- Floor plate under two parallel rails for wheeled tables.
- Datum: the plate's middle, measured across the track. Rail centres are at -245 and +228 mm.
- Each rail is 40 mm wide, with a cleat 34 mm wide and 15 mm thick on both sides. The cleats' 11 mm holes for M10 screws are 37 mm from the rail's centre. Rails must come off from above.
- Wheel load: 9 kN on each rail.
- Held by M12 floor anchors with 21 mm washers.
- Two of the ten also carry chain idlers: two pulls of 5 kN along the track, 80 mm above the floor.
- Concrete floor, with slag and dust. 400 a year.

The floor carries the weight, so the plate only has to locate the rails, hold screws and resist the idlers. It is laser cut from S235, 700 x 160 x 12 mm.

- **Thickness 12:** the M10 screws get 10 mm of thread once they are through the cleats. The threads are in the plate, so the rails unscrew from above.
- **Length 700:** the two 13.5 mm anchor holes are at ±315 mm, outside both rails. Their washers clear the cleats by at least 5 mm.
- **Width 160:** the idlers tip the plate with 2 x 5 kN x 80 mm = 0.8 kN·m about its edge, 80 mm from the anchors. That is 5 kN on each anchor; a narrower plate would load them more.

The four tapped holes, at -282, -208, +191 and +265 mm, are made in a jig. All ten plates are cut and drilled alike; the idlers' stands are welded to two of them afterwards.

The model, in OpenSCAD:

```openscad
// Sleeper.

$fn = 96;
eps = 0.01;

CLEAR_12 = 13.5;  // ISO 273

function pair(half, middle = 0) = [middle - half, middle + half];

SLEEPER = [700, 160, 12];  // lies on z = 0
SLEEPER_R = 6;
SLEEPER_X = 1420;
SLEEPER_ANCHOR = 315;
OUTER_RAIL_W = 40;
CLEAT_W = 34;  // welded to both sides of a rail, and screwed down from above
CLEAT_XS = pair((OUTER_RAIL_W + CLEAT_W) / 2);
HIGH_RAIL_X = 1648;
LOW_RAIL_X = 1175;
SLEEPER_TAP = 10;
SLEEPER_HOLES = [for (rail_x = [LOW_RAIL_X, HIGH_RAIL_X], x = CLEAT_XS) rail_x + x - SLEEPER_X];

module slab(size, r) {
    linear_extrude(size[2])
        offset(r)
            square([size[0] - 2 * r, size[1] - 2 * r], center = true);
}

// Through holes along the sleeper's middle, taps at their major diameter
module drill(d, xs) {
    for (x = xs)
        translate([x, 0, -eps])
            cylinder(d = d, h = SLEEPER[2] + 2 * eps);
}

difference() {
    slab(SLEEPER, SLEEPER_R);
    drill(CLEAR_12, pair(SLEEPER_ANCHOR));
    drill(SLEEPER_TAP, SLEEPER_HOLES);
}
```
